This is the upper shell of a survey drone's pod, measured from the centreline at the wing's mid-chord, in the chord plane where it meets the lower shell. It runs from the nose (366 mm ahead, 144 wide, 48 high) to a tail cap (235 mm aft, 138 wide, 53 high), and spreads to meet wing roots of 215 mm chord 194 mm out on each side; frames support it 121 mm ahead, 54 mm aft and at both ends. It must admit hatches 110 mm wide (335 to 69 mm ahead, 65 to 219 aft), 9 mm latch posts on the centreline (354 ahead, 44 aft), 8 mm catch posts 184 mm out at mid-chord, two M3 screws that hold the front hatch's rim (345 ahead, 26 out on each side), an 18 mm wide tongue at the rear hatch's rear edge, and a 6.35 mm aerial jack 55 mm ahead, while standing full sun and, in a 3.8 g pull-up, about 1 kPa of suction; 80 a year.

An open shell with sun on it all day suits vacuum-formed ASA, and 80 a year justify only a simple tool. The tool is hollow, so the outside takes its shape from the tool and meets the nose and wings flush.

The shell parts in the chord plane and its flanks have 2° of draft, so it leaves the tool in one pull. The wall is 1.5 mm, and the curved section and the frames stiffen it. The flanks sweep out into the wing roots in one surface, which avoids separate fairings.

All openings are routed after forming. The hatches get 0.5 mm of gap all round and the posts 0.25 mm. The hatch corners are rounded to 4.5 and 9.5 mm, well within reach of a router. There are also two 4 mm screw holes near the front and a 19 mm notch behind the rear hatch.

The model, in CadQuery:

```python
"""Pod top skin."""

import math
import cadquery as cq

SEAM = 0.18  # bond line between two skins
ROUTER_R = 1.5  # inside corners of routed openings
POD_WALL = 1.5
POD_FRONT = -366
POD_REAR = 235
POD_DRAFT = 2
POD = [(-380, 71, 47, 98, 0.78, 0.84), (-300, 73, 53, 108, 0.77, 0.84), (-200, 76, 56, 112, 0.75, 0.84),
       (-60, 78, 58, 112, 0.73, 0.84), (60, 73, 58, 112, 0.86, 0.85), (140, 70, 57, 97, 0.95, 0.87),
       (250, 69, 53, 66, 0.95, 0.92)]
BLEND = [(-380, 71, 16, 8, 30, 15), (-320, 76, 20, 9, 32, 14), (-280, 82, 25, 10, 33, 13),
         (-238, 96, 31, 11, 32, 11), (-196, 115, 35, 11, 30, 10), (-155, 141, 38, 10, 27, 8.5),
         (-134, 161, 39, 9.5, 25, 8), (-110, 192, 40, 9.5, 22, 7.5), (-97, 212, 40, 11, 21, 7.5),
         (-75, 232, 40, 14.5, 19, 7), (-40, 240, 39, 18, 16, 5), (0, 240, 35, 17, 14, 3.2),
         (40, 240, 29, 11.8, 12, 1.7), (75, 230, 23, 5.9, 10, 0.8), (95, 212, 19, 2.3, 9, 0.6),
         (105, 190, 18, 1, 8, 0.6), (117, 162, 17, 1, 8, 0.8), (134, 140, 16, 1, 8, 1),
         (168, 106, 14, 1.5, 8, 1.5), (202, 85, 13, 2.5, 10, 2.5), (235, 70, 13, 5, 13, 5), (250, 69, 13, 6, 13, 6)]
POD_SECTIONS = 44
HATCH_W = 110
HATCH_GAP = 0.5
MAIN_HATCH, REAR_HATCH = (-335, -69, 4), (65, 219, 9)
RIM_SCREW = (26, -345)
TONGUE_W = 18
NOSE_LATCH_Y = -354
REAR_LATCH_Y = 44
POST_D = 9
WHIP_Y = -55
SMA_HOLE = 6.5
ROOT_X = 194.3
ROOT_GAP = 0.3
CATCH_PITCH = 20
CATCH_POST = 8


def between(rows, at):
    """The row at `at`, on curves that pass through the given rows and never overshoot them."""
    keys = [r[0] for r in rows]
    k = min(max(sum(key <= at for key in keys) - 1, 0), len(rows) - 2)
    h = keys[k + 1] - keys[k]
    t = (at - keys[k]) / h

    def slope(i, c):
        near = [j for j in (i - 1, i) if 0 <= j < len(rows) - 1]
        p, q = ((rows[j + 1][c] - rows[j][c]) / (keys[j + 1] - keys[j]) for j in (near[0], near[-1]))
        a, b = (keys[j + 1] - keys[j] for j in (near[0], near[-1]))
        return 3 * (a + b) / ((a + 2 * b) / p + (2 * a + b) / q) if p * q > 0 else 0

    return [(1 + 2 * t) * (1 - t) ** 2 * rows[k][c] + t * (1 - t) ** 2 * h * slope(k, c)
            + t * t * (3 - 2 * t) * rows[k + 1][c] + t * t * (t - 1) * h * slope(k + 1, c) for c in range(1, len(rows[0]))]


def stations(rows, count):
    """Places at even steps along the outline that the first two columns of the rows give."""
    fine = [rows[0][0] + (rows[-1][0] - rows[0][0]) * k / 400 for k in range(401)]
    outline = [(y, between(rows, y)[0]) for y in fine]
    run = [0]
    for a, b in zip(outline, outline[1:]):
        run.append(run[-1] + math.dist(a, b))
    return [between(list(zip(run, fine)), run[-1] * k / (count - 1))[0] for k in range(count)]


def solve(rising, low, high):
    """Where a rising function passes zero."""
    for _ in range(30):
        middle = (low + high) / 2
        low, high = (low, middle) if rising(middle) > 0 else (middle, high)
    return middle


def faired(points):
    """A fair curve that follows a row of control points."""

    def next_to_end(a, b, c):
        return a * (1 / 4) + b * (7 / 12) + c * (1 / 6)

    # the knots of a uniform cubic B-spline with clamped ends
    knots = [points[0], next_to_end(*points[1:4]),
             *[(a + b * 4 + c) * (1 / 6) for a, b, c in zip(points[2:], points[3:], points[4:-2])],
             next_to_end(*points[-2:-5:-1]), points[-1]]
    tangents = [(points[1] - points[0]) * 3, (points[-1] - points[-2]) * 3]
    return cq.Edge.makeSpline(knots, tangents=tangents, parameters=[float(k) for k in range(len(knots))], scale=False)


def closed(first, second):
    """Two curves that run the same way, joined at their ends."""
    return cq.Wire.assembleEdges([first, cq.Edge.makeLine(first.endPoint(), second.endPoint()),
                                  second, cq.Edge.makeLine(first.startPoint(), second.startPoint())])


def quarter(flank, crown, edge, shoulder, lip, full):
    """Control points (x, z) of a quarter section: from the blend's edge, over the shoulder, to the crown."""
    wing = edge - flank
    points = [(edge, 0), (edge, 0.5 * lip), (flank + 0.8 * wing, lip), (flank + 0.4 * wing, (2 * lip + shoulder) / 3),
              (flank + 0.05 * wing, shoulder), (0.98 * flank, (shoulder + crown) / 2),
              (full * flank, crown * (1 + full) / 2), (0.45 * flank, crown), (0, crown)]
    points = [(x - z * math.tan(math.radians(POD_DRAFT)) * min(1, x / flank), z) for x, z in points]
    for _ in range(2):
        cut = [(a[0] + (b[0] - a[0]) * f, a[1] + (b[1] - a[1]) * f)
               for a, b in zip(points, points[1:]) for f in (0.25, 0.75)]
        points = [points[0], *cut[1:-1], points[-1]]
    return points


def with_other_side(points):
    return points + [cq.Vector(-p.x, p.y, p.z) for p in points[-2::-1]]


def pod_net(y):
    """Control points of the skin's inside at y, above the chord plane."""
    flank, crown, _, full, _ = between(POD, y)
    edge, shoulder, lip, *_ = between(BLEND, y)
    inside = quarter(flank - POD_WALL, crown - POD_WALL - SEAM / 2, max(edge, flank) - POD_WALL, shoulder, lip, full)
    return [cq.Vector(x, y, z + SEAM / 2) for x, z in inside]


def pod_curve(y, off, flat=False):
    """The pod's section at y, `off` outside the skin's inside."""
    here, fore, aft = (with_other_side(pod_net(y + step)) for step in (0, -0.5, 0.5))
    points = []
    for k, p in enumerate(here):
        if k in (0, len(here) - 1):
            along = cq.Vector(0, 0, 1 if k == 0 else -1)
        else:
            along = (here[k + 1] - p).normalized() + (p - here[k - 1]).normalized()
        q = p + (aft[k] - fore[k]).cross(along).normalized() * off
        points.append(cq.Vector(q.x, y, q.z) if flat else q)
    return faired(points)


def pod_layer(inner, outer):
    """A layer that follows the pod's skin between two offsets."""
    ys = stations(BLEND, POD_SECTIONS)
    return cq.Solid.makeLoft([closed(*(pod_curve(y, off, y in (ys[0], ys[-1])) for off in (inner, outer))) for y in ys])


def pod_point(x, y, off=POD_WALL):
    curve = pod_curve(y, off)
    return curve.positionAt(solve(lambda t: x - curve.positionAt(t).x, 0, 1))


RIM_SCREWS = [pod_point(s * RIM_SCREW[0], RIM_SCREW[1]) for s in (1, -1)]


def rounded_opening(width, length, corner, y):
    return (cq.Workplane(origin=(0, y, 0)).rect(width, length).extrude(130, both=True)
            .edges("|Z").fillet(corner))


def hatch_opening(hatch, grow=0.0):
    front, rear, corner = hatch
    return rounded_opening(HATCH_W + 2 * grow, rear - front + 2 * grow, max(corner + grow, 2), (front + rear) / 2)


def round_openings(points, radius):
    return cq.Workplane().pushPoints(points).circle(radius).extrude(130, both=True)


def pod_top_openings():
    return (
        hatch_opening(MAIN_HATCH, HATCH_GAP)
        .union(hatch_opening(REAR_HATCH, HATCH_GAP))
        .union(rounded_opening(TONGUE_W + 1, 8, ROUTER_R + 0.1, REAR_HATCH[1]))
        .union(round_openings([(0, NOSE_LATCH_Y), (0, REAR_LATCH_Y)], POST_D / 2 + 0.25))
        .union(round_openings([(s * (ROOT_X - CATCH_PITCH / 2), 0) for s in (1, -1)], CATCH_POST / 2 + 0.25))
        .union(round_openings([(0, WHIP_Y)], SMA_HOLE / 2))
        .union(round_openings([(p.x, p.y) for p in RIM_SCREWS], 2))
    )


openings = pod_top_openings()
pod_span = cq.Workplane(origin=(0, (POD_FRONT + POD_REAR) / 2, 0)).box(
    2 * (ROOT_X - ROOT_GAP), POD_REAR - POD_FRONT, 300)

skin = cq.Workplane(obj=pod_layer(0, POD_WALL)).intersect(pod_span).cut(openings)

result = skin
```
